In a drone's outrunner motor this part joins the spinning bell to two 10 mm bore bearings, and it has to hold the rotor down against 88 N of thrust, 170 N in the proof test. Heights count from the motor's mounting face: the bearings fill 3 to 9 and 25 to 31 mm, the lower one backed by a shoulder above it; a 1 mm shim follows; the bell's hub, with a 10 mm bore, fills 32 to 39 mm; and on top of it sits a propeller hub 7 mm thick with a 14 mm bore that must run true. Torque goes straight from bell to propeller through screws, the motor works outdoors in the wet, and 1,800 are needed a year, fitted from above with the lower end reachable from below.

Thrust pulls the bell upward, so the shaft gets a head above it: 13.95 mm across and 3 mm high. The same head enters the propeller's 14 mm bore and centres it, which saves a separate spigot.

At the lower end a groove 9.6 mm in diameter and 1.1 mm wide takes a standard circlip just under the lower bearing. The pull then passes into that bearing and its shoulder. The groove's flank sees 170 / 6.16 mm² = 27.6 MPa in the proof test.

The shaft is 10 mm through both bearings and grows to 10.03 mm in the bell for a press fit, which only has to hold it true, since no torque passes here. A 0.4 mm lead-in starts it in the bearings. Stainless 303 turns freely and stands the wet; all of it is turned from bar.

CAD program (FreeCAD, mm):

```python
"""Motor shaft."""

import FreeCAD as App
import Part
from FreeCAD import Vector

BELL_TOP = 39
BELL_ROOF = 32
BEARING_BORE = 10
BEARING_ZS = (3, 25)
SHAFT_END, SHAFT_PRESS_D, SHAFT_HEAD_D, SHAFT_HEAD_H = 0.4, 10.03, 13.95, 3
CLIP_GROOVE_D, CLIP_GROOVE_W, CLIP_T, END_PLAY = 9.6, 1.1, 1, 0.2  # DIN 471
CLIP_Z = BEARING_ZS[0] - END_PLAY - CLIP_T
LEAD_IN = 0.4


def turned(profile):
    """A solid of revolution about z from (radius, height) points."""
    points = [Vector(r, 0, z) for r, z in profile]
    face = Part.Face(Part.makePolygon(points + points[:1]))
    return face.revolve(Vector(0, 0, 0), Vector(0, 0, 1), 360)


SHAFT_OUTSIDE = [(BEARING_BORE / 2 - LEAD_IN, SHAFT_END), (BEARING_BORE / 2, SHAFT_END + LEAD_IN), (BEARING_BORE / 2, BELL_ROOF), (SHAFT_PRESS_D / 2, BELL_ROOF + 0.5), (SHAFT_PRESS_D / 2, BELL_TOP),
                 (SHAFT_HEAD_D / 2, BELL_TOP), (SHAFT_HEAD_D / 2, BELL_TOP + SHAFT_HEAD_H - LEAD_IN), (SHAFT_HEAD_D / 2 - LEAD_IN, BELL_TOP + SHAFT_HEAD_H)]

shaft = turned([(0, SHAFT_END)] + SHAFT_OUTSIDE + [(0, BELL_TOP + SHAFT_HEAD_H)])
groove = Part.makeCylinder(BEARING_BORE, CLIP_GROOVE_W, Vector(0, 0, CLIP_Z))
groove = groove.cut(Part.makeCylinder(CLIP_GROOVE_D / 2, CLIP_GROOVE_W, Vector(0, 0, CLIP_Z)))

result = shaft.cut(groove)
Part.show(result)
```
